The top of a gel tank slides backwards to open, and users watch the dye through it. Its side edges rest on shelves in the end walls: the shelves' inner edges are 342.6 mm apart and their backs 355.3 mm. At the front corners, lips 12 mm above the shelves hold it down. From the tank's middle, the front wall's outer face is 122 mm forward; a strip 350.3 mm long that carries the electrical sockets is cemented under the rear edge, its back face 140.35 mm rearward. The long walls end 4.5 mm below the shelves' level, and electrode gas must get out through that gap even when a hand leans on the middle with 100 N. It is wiped with detergent and dilute bleach. 400 a year.

Clear acrylic gives the view, and the leaning hand sets the thickness. Taken as a beam of 342.6 mm span and 264 mm width, with a modulus of 3,000 MPa, a 9.5 mm plate bends 1.5 mm under 100 N and leaves 3 mm of gas gap. A 6.35 mm plate would bend 5 mm, more than the gap. The 9.5 mm also passes under the 12 mm lips with 2.5 mm to spare.

The plate is 354.3 mm wide, so it has 0.5 mm of play at each side and rests on 5.85 mm of shelf. It is 264.35 mm long: flush with the strip's back face at the rear, and 2 mm past the front wall.

It is routed in one outline from sheet. The corners are rounded to 2 mm and the upper edges to 1 mm, since hands meet them each time the tank is opened.

The model, in FreeCAD:

```python
"""Lid plate, underside at z = 0. The origin is the plate's own middle, 8.175 mm rearward of the tank's."""

import FreeCAD as App
import Part
from FreeCAD import Vector

THIN, SHEET, THICK = 6.35, 9.5, 12.7      # cast acrylic sheet
LENGTH = 368
WIDTH = 244
REBATE_DEPTH = 6.35
SHROUD_L = 15
SHROUD_SEAT = 3                           # recess in the rear wall for shroud and plug
LID_W = LENGTH - 2 * (THICK - REBATE_DEPTH) - 1
LID_R = 2
LID_EDGE = 1
STRIP_Y = WIDTH / 2 - SHROUD_SEAT + SHROUD_L
LID_FRONT, LID_REAR = -WIDTH / 2 - 2, STRIP_Y + THIN
LID_L = LID_REAR - LID_FRONT

lid = Part.makeBox(LID_W, LID_L, SHEET, Vector(-LID_W / 2, -LID_L / 2, 0))
corners = [e for e in lid.Edges if abs(e.CenterOfMass.z - SHEET / 2) < 0.001]
lid = lid.makeFillet(LID_R, corners)
top_edges = [e for e in lid.Edges if e.CenterOfMass.z > SHEET - 0.001]
lid = lid.makeFillet(LID_EDGE, top_edges)

result = lid
Part.show(result)
```
